The front wheel of a rubber track is shifted to tension the track, and then locked. This part guides and holds its axle on the inside of the chassis's side plate. Datum: the axle's normal place, 62 mm behind the frame's front end, on the plate's inner face.

- Axle: Ø19.95, square to the plate. It must move from 22 mm back to 13 mm forward.
- The axle stands in a steel block, 70 long, 28 high and 16 thick, which lies against the plate and must slide without tilting.
- An M8 screw draws the block forward. It lies on the axle's height, 8.15 mm from the plate, with its head at the frame's front end.
- A Ø40 washer and a nut clamp the axle 25 mm from the plate, with about 50 kN.
- Track pull: 2,400 N backward.
- Frame tubes begin 52 mm above and below the axle.
- Mud and grit; 300 a year.

One solid piece can be slideway, clamping face and screw abutment at once. I saw 100 mm of 45 × 25 flat bar in S355, which welds well to the side plate, and mill slideway and slot in one set-up so that they line up.

The slideway is 28.4 high and 16.3 deep: 0.4 and 0.3 mm of play for the block. It is open to the rear, where the block goes in and may stick out when the track is slack. It stops 8 mm short of the front, and that wall takes the screw's head through a Ø9 hole.

The slot is 20.4 wide, with 64 mm between its end centres. Its rear end stops the axle at 22 mm back. The Ø40 washer bears on nearly 10 mm of steel on either side of it. Slideway, slot and the washer's path are masked from paint, which would creep and loosen the nut.

The part in OpenSCAD (millimetres):

```openscad
// Tension bracket. Its face at z = 0 lies on the side plate; x runs forward from the bracket's middle, which is 12 mm ahead of the axle's normal place.

$fn = 96;

frame_l = 700;
bracket_l = 100;
bracket_h = 45;
bracket_t = 25;
bracket_x = frame_l - bracket_l / 2;
slot_w = 20.4;
slot_travel = 64;
slot_x = 648;
block_h = 28;
block_t = 16;
// its slideway between bracket and side plate, open to the rear
pocket_h = block_h + 0.4;
pocket_depth = block_t + 0.3;
pocket_l = 92;
pocket_r = 6.5;
tension_hole = 9;
eps = 0.01;

module slot() {
    translate([slot_x - bracket_x, 0])
        hull()
            for (x = [-1, 1] * slot_travel / 2)
                translate([x, 0])
                    circle(d = slot_w);
}

module pocket() {
    translate([-bracket_l / 2, 0])
        hull() {
            translate([-eps, -pocket_h / 2])
                square([pocket_l - pocket_r + eps, pocket_h]);
            for (y = [-1, 1] * (pocket_h / 2 - pocket_r))
                translate([pocket_l - pocket_r, y])
                    circle(r = pocket_r);
        }
}

difference() {
    translate([0, 0, -bracket_t])
        linear_extrude(bracket_t)
            difference() {
                square([bracket_l, bracket_h], center = true);
                slot();
            }
    translate([0, 0, -pocket_depth])
        linear_extrude(pocket_depth + eps)
            pocket();
    translate([0, 0, -pocket_depth / 2])
        rotate([90, 0, 90])
            cylinder(h = bracket_l / 2 + eps, d = tension_hole);
}
```
